- Front end of a servomotor: mounts it on the machine and holds the locating bearing and the shaft seal.
- Datum: mounting face, z rearward.
- Machine: pilot 80 j6, 3 high, true to the bearing within 0.02; four M6 screws on a 100 mm circle at 45°; four M6 threads on 90 mm, the first at 34.5°; 86 mm square at most.
- Seal 24 x 31 x 4 from z 0. Bearing 40 mm outside, 12 wide, from z 4.8.
- A retainer, 62 mm across, starts at z 14.1. Three M3 x 14 screws on a 53 mm circle, the first at -90°, draw it forward; their tips end at z 18.2.
- Housing from z 10, bore 70 mm, with an O-ring of 1.5 mm cord.
- Four M4 screws on 81 mm at 45° reach 5.7 forward from z 10; a 3 mm dowel on 82 mm at 235.5° reaches 4.
- Bearing load 553 N radial, 120 N axial. IP65. 1,500 a year.

Nearly every functional surface is round, so this is a turned part: a slice of square 6061-T6 bar, then drilled and tapped. Pilot and bearing seat must share an axis within 0.02 mm. The pilot's band is j6, +0.012 / -0.007, so the lathe must hold it within 0.019 mm. A lower limit of -0.009 would give the lathe 0.002 more, but would pass pilots that are too small for the brief's j6. The model has the pilot's nominal 80 mm, with the band in a comment.

The plate is 10 mm thick. The bearing seat ends at z 13.8, so 3 mm of the ring stands out and the retainer clamps the ring, not the flange. A lip of 28 mm bore and 0.8 mm thickness stops the seal.

The spigot is 69.96 mm, with a groove that leaves the cord 1.2 mm, a squeeze of a fifth. The M3 heads sink below the mounting face in 6 mm holes, 4.7 deep, with room for sealing washers. The M4 threads are 8 deep and their drilled holes 9.1, which leaves a closed skin of 0.9 mm at the front. That needs flat-bottomed holes, as drawn: the point of a common 118° drill runs on by 1 mm and would break through.

The part in CadQuery (millimetres):

```python
"""Flange."""

import math
import cadquery as cq

REGISTER_PLAY = 0.04  # a spigot under its bore, H7/g6
LEAD_IN = 0.5
EDGE = 0.3  # broken edges and seams
FLANGE_W, FLANGE_CORNER_D, FLANGE_T = 86, 113, 10
PILOT_D, PILOT_H = 80, 3  # the pilot is turned to j6, +0.012 / -0.007
DISH_RIM_D, DISH_FLOOR_D = 70, 67
BOLT_PCD, BOLT_HOLE_D, BOLT_CHAMFER_D = 100, 7, 8
DIAGONAL, PINWHEEL = 45, 10.5  # the M6 threads and the dowel lie this far round from the diagonals
TAPPED_PCD, TAPPED_M = 90, 6
FACE_PCD, FACE_ANGLE, FACE_BORE_D, MOUTH_D = 53, -90, 6, 6.6  # the M6 threads and the face holes are chamfered to MOUTH_D
FACE_SCREW_L, SEAL_WASHER = 14, (3.2, 5.5, 0.5)
M3_CLEAR = 3.4
SEAL_OD = 31
SEAL_W = 4
SEAL_STOP_D, SEAL_STOP_T, FLANGE_SPIGOT_L = 28, 0.8, 6.5
FLANGE_END = FLANGE_T + FLANGE_SPIGOT_L
FRONT_BEARING = (17, 40, 12, 24.4, 6.75)
FRONT_BEARING_Z = SEAL_W + SEAL_STOP_T
COLLAR_Z = FRONT_BEARING_Z + FRONT_BEARING[2]
RETAINER_OD = 62
RETAINER_T = 4.5
RETAINER_RECESS = 2.7
RETAINER_Z, RETAINER_GAP, RETAINER_ROOM_D = COLLAR_Z - RETAINER_RECESS, 0.3, RETAINER_OD + 1  # clear of the hub, so that it nips the narrowest ring too
HUB_END = RETAINER_Z - RETAINER_GAP
FACE_SCREW_Z = RETAINER_Z + RETAINER_T - FACE_SCREW_L - 0.4  # the tips stay 0.4 short of the retainer's rear face
FACE_BORE_DEPTH = FACE_SCREW_Z + SEAL_WASHER[2]
TIE_PCD = 81
TIE_M = 4
DOWEL_PCD = 82
DOWEL_SLIP_D = 3.1
DOWEL_ANGLE = 180 + DIAGONAL + PINWHEEL
FRONT_REGISTER_D = 70
GLAND_DEPTH = 1.2
GLAND_W = 2
GLAND_LAND = 1


def polar(r, degrees):
    return r * math.cos(math.radians(degrees)), r * math.sin(math.radians(degrees))


def ring_of(pcd, count, first):
    return [polar(pcd / 2, first + 360 * k / count) for k in range(count)]


BOLTS = ring_of(BOLT_PCD, 4, DIAGONAL)
TAPPED = ring_of(TAPPED_PCD, 4, DIAGONAL - PINWHEEL)
FACE_SCREWS = ring_of(FACE_PCD, 3, FACE_ANGLE)
TIES = ring_of(TIE_PCD, 4, DIAGONAL)
DOWEL = polar(DOWEL_PCD / 2, DOWEL_ANGLE)
TIE_HOLE = (8, 9.1)
DOWEL_HOLE_DEPTH = 5


def revolved(points):
    """A half section from its (radius, z) corners, revolved about z."""
    return cq.Workplane("XZ").polyline(points).close().revolve(360, (0, 0), (0, 1))


def spigot_profile(bore, root, tip):
    """(radius, z) from root to tip of a spigot for that bore: its O-ring gland, the land that centres it, and its lead-in."""
    r, way = (bore - REGISTER_PLAY) / 2, math.copysign(1, tip - root)
    near, far = root + way * GLAND_LAND, root + way * (GLAND_LAND + GLAND_W)
    floor = bore / 2 - GLAND_DEPTH
    return [(r, root), (r, near), (floor, near), (floor, far), (r, far), (r, tip - way * EDGE), (r - EDGE, tip)]


def drilled_hole(d, depth, point=140):
    """A hole from z = 0 into -z, with the drill's point."""
    tip = depth + d / 2 / math.tan(math.radians(point / 2))
    return revolved([(0, 0), (d / 2, 0), (d / 2, -depth), (0, -tip)])


def from_front(points):
    """Points in x and y as in the motor, for the front workplane, whose y is reversed."""
    return [(x, -y) for x, y in points]


def flange_front_profile():
    return [(SEAL_OD / 2 + EDGE, 0), (DISH_FLOOR_D / 2, 0), (DISH_RIM_D / 2, -PILOT_H), (PILOT_D / 2 - LEAD_IN, -PILOT_H), (PILOT_D / 2, LEAD_IN - PILOT_H), (PILOT_D / 2, 0)]


def flange_bore_profile():
    seat, room = FRONT_BEARING[1] / 2, RETAINER_ROOM_D / 2
    return [(room, FLANGE_END), (room, HUB_END), (seat + LEAD_IN, HUB_END), (seat, HUB_END - LEAD_IN), (seat, FRONT_BEARING_Z), (SEAL_STOP_D / 2, FRONT_BEARING_Z), (SEAL_STOP_D / 2, SEAL_W), (SEAL_OD / 2, SEAL_W), (SEAL_OD / 2, EDGE)]


rim = [(FLANGE_CORNER_D / 2, 0), (FLANGE_CORNER_D / 2, FLANGE_T)]
flange = (
    revolved(flange_front_profile() + rim + spigot_profile(FRONT_REGISTER_D, FLANGE_T, FLANGE_END) + flange_bore_profile())
    .intersect(cq.Workplane("XY").box(FLANGE_W, FLANGE_W, 4 * FLANGE_END))
    .faces("|Z")
    .edges()
    .filter(lambda edge: edge.Center().Length > PILOT_D / 2 + 2)
    .chamfer(EDGE)
)

front = cq.Workplane(cq.Plane(origin=(0, 0, 0), xDir=(1, 0, 0), normal=(0, 0, -1)))
back = cq.Workplane("XY", origin=(0, 0, FLANGE_T))
flange = (
    flange.copyWorkplane(front)
    .pushPoints(from_front(BOLTS))
    .cskHole(BOLT_HOLE_D, BOLT_CHAMFER_D, 90)
    .pushPoints(from_front(TAPPED))
    .cskHole(TAPPED_M, MOUTH_D, 90)
    .pushPoints(from_front(FACE_SCREWS))
    .cboreHole(M3_CLEAR, FACE_BORE_D, FACE_BORE_DEPTH)
    .pushPoints(from_front(FACE_SCREWS))
    .cskHole(FACE_BORE_D, MOUTH_D, 90, depth=FACE_BORE_DEPTH)
)
flange = (
    flange.copyWorkplane(back)
    .pushPoints(TIES)
    .hole(TIE_M, TIE_HOLE[0])
    .pushPoints(TIES)
    .hole(3.3, TIE_HOLE[1])
    .cut(drilled_hole(DOWEL_SLIP_D, DOWEL_HOLE_DEPTH).translate((*DOWEL, FLANGE_T)))
)

result = flange
```
